In an oil-filled rotary switch, a spring pushes two contact rollers outward against fixed contacts. You're designing the piece between the spring and the rollers' pin. Zero is the pin's axis at rest, outward positive.

The piece slides in a 7 mm bore in a phenolic arm; the bore's mouth is at -3.6. The spring, 6.3 across, ends at -16 and pushes with 19 to 32 N. The pin is 3 mm, crosses the bore's axis at right angles, and moves 1.6 inward as the rollers climb a contact. The contacts come within 12 of the pin's axis. The pin must be free to shift 1 mm to either side, so that both rollers find their seats. Side load is about 11 N, and the oil reaches 100 °C. 3,600 a year.

Loads are small, so free sliding matters most. Brass C360 runs well in phenolic under oil and turns cleanly; the part comes off the bar at 6.85 across, 0.15 under its bore, with 0.3 chamfers.

It is 21 long. The inner end meets the spring 16 behind the pin, so 12.4 mm stay guided at rest and more when pushed in. The outer end stands 5 beyond the pin, well short of the contacts.

The pin's eye is a milled slot, 3.1 wide along the plunger and 5.1 across it. That gives the pin its 1 mm each way while it stays snug in the direction the spring pushes. Beside the slot 0.9 mm of brass is left on each side, enough for 32 N, which mostly bears on the inner edge of the slot.

CAD program (FreeCAD, mm):

```python
"""Plunger. The spring pushes it outward; the rollers' pin floats in its slotted eye, so that they seat on both contacts however the handle is locked.
Origin in the middle of the inner end, +z outward: the pin's axis at rest, the brief's zero, is at z = 16"""

import FreeCAD as App
import Part
from FreeCAD import Vector

PLUNGER_D, PLUNGER_PLAY, PLUNGER_L, PLUNGER_EYE, PLUNGER_EYE_D, PLUNGER_CHAMFER = 7, 0.15, 21, 16, 3.1, 0.3
ROLL_FLOAT = 1  # each way across the plunger

part = Part.makeCylinder((PLUNGER_D - PLUNGER_PLAY) / 2, PLUNGER_L)
part = part.makeChamfer(PLUNGER_CHAMFER, [e for e in part.Edges if isinstance(e.Curve, Part.Circle)])

eye_r = PLUNGER_EYE_D / 2
low, high = PLUNGER_EYE - eye_r, PLUNGER_EYE + eye_r
a = Vector(-PLUNGER_D, -ROLL_FLOAT, low)
b = Vector(-PLUNGER_D, ROLL_FLOAT, low)
c = Vector(-PLUNGER_D, ROLL_FLOAT, high)
d = Vector(-PLUNGER_D, -ROLL_FLOAT, high)
slot = Part.Wire([
    Part.LineSegment(a, b).toShape(),
    Part.Arc(b, Vector(-PLUNGER_D, ROLL_FLOAT + eye_r, PLUNGER_EYE), c).toShape(),
    Part.LineSegment(c, d).toShape(),
    Part.Arc(d, Vector(-PLUNGER_D, -ROLL_FLOAT - eye_r, PLUNGER_EYE), a).toShape(),
])
part = part.cut(Part.Face(slot).extrude(Vector(2 * PLUNGER_D, 0, 0)))

result = part
Part.show(result)
```
